Three shelves of a serving trolley hang between four uprights. Design the front pair, one part used on both sides. Heights are from the robot's base lid, on which the part stands.
- Side rails, 25 mm wide and 50 mm high, meet its rear face with their tops at 50, 340 and 630 mm.
- Cross rails, 25 mm square, meet its inner face with their tops at 48.5 and 338.5 mm.
- Curved bands of 1.5 mm steel, 50 mm high, end on its front face, level with the side rails.
- The top shelf's sheet covers its upper end at 628.5 mm.
- The outer faces of rails, bands and upright must be flush.
- Load: about 120 N down, and 15 N sideways from someone leaning on the robot.
- Wiped daily with a wet cloth. 600 a year.

Rails and bands arrive on three faces at right angles, so the upright needs flat faces and closed sides. Square steel tube offers both straight from the saw. An angle section would leave an open corner that collects food.

I take 25 x 25 mm, the width of the rails, so the outer faces come out flush without packing. The wall is 1.5 mm, equal to the bands welded to it, which suits one weld setting. The tube's corners are rounded by 2.5 mm, so the bands and the upright walls of the rails end over the rounding, not on the flat. The gap there grows from 0.2 mm at the inside of the sheet to 2.5 mm at its outside. Weld must fill it, and is ground flush on the outer faces before coating.

Strength does not decide the size. Sideways the tube is weakest above the upper cross rail, as no cross rail holds its top. Taken as free there, its upper 290 mm bend with 15 x 290 = 4,350 N mm, or under 5 MPa.

The tube is cut square to 628.5 mm. It has no holes: the top shelf closes its upper end, and the foot stands on the lid. S235 welds readily and is powder coated with the finished frame.

The part in OpenSCAD (millimetres):

```openscad
// Front post.

$fn = 96;

SHEET_T = 1.5;
TUBE_WALL = 1.5;
TUBE_R = 2.5;
BOX_Z = 310;
SHELF_Z = [360, 650, 940];
POST = 25;
POST_L = SHELF_Z[2] - SHEET_T - BOX_Z;

eps = 0.01;

module rounded_square(size, r) {
    offset(r = r)
        square(size - 2 * r, center = true);
}

module tube(size, length, wall, radius) {
    difference() {
        linear_extrude(height = length)
            rounded_square(size, radius);
        translate([0, 0, -eps])
            linear_extrude(height = length + 2 * eps)
                rounded_square(size - 2 * wall, radius - wall);
    }
}

tube(POST, POST_L, TUBE_WALL, TUBE_R);
```
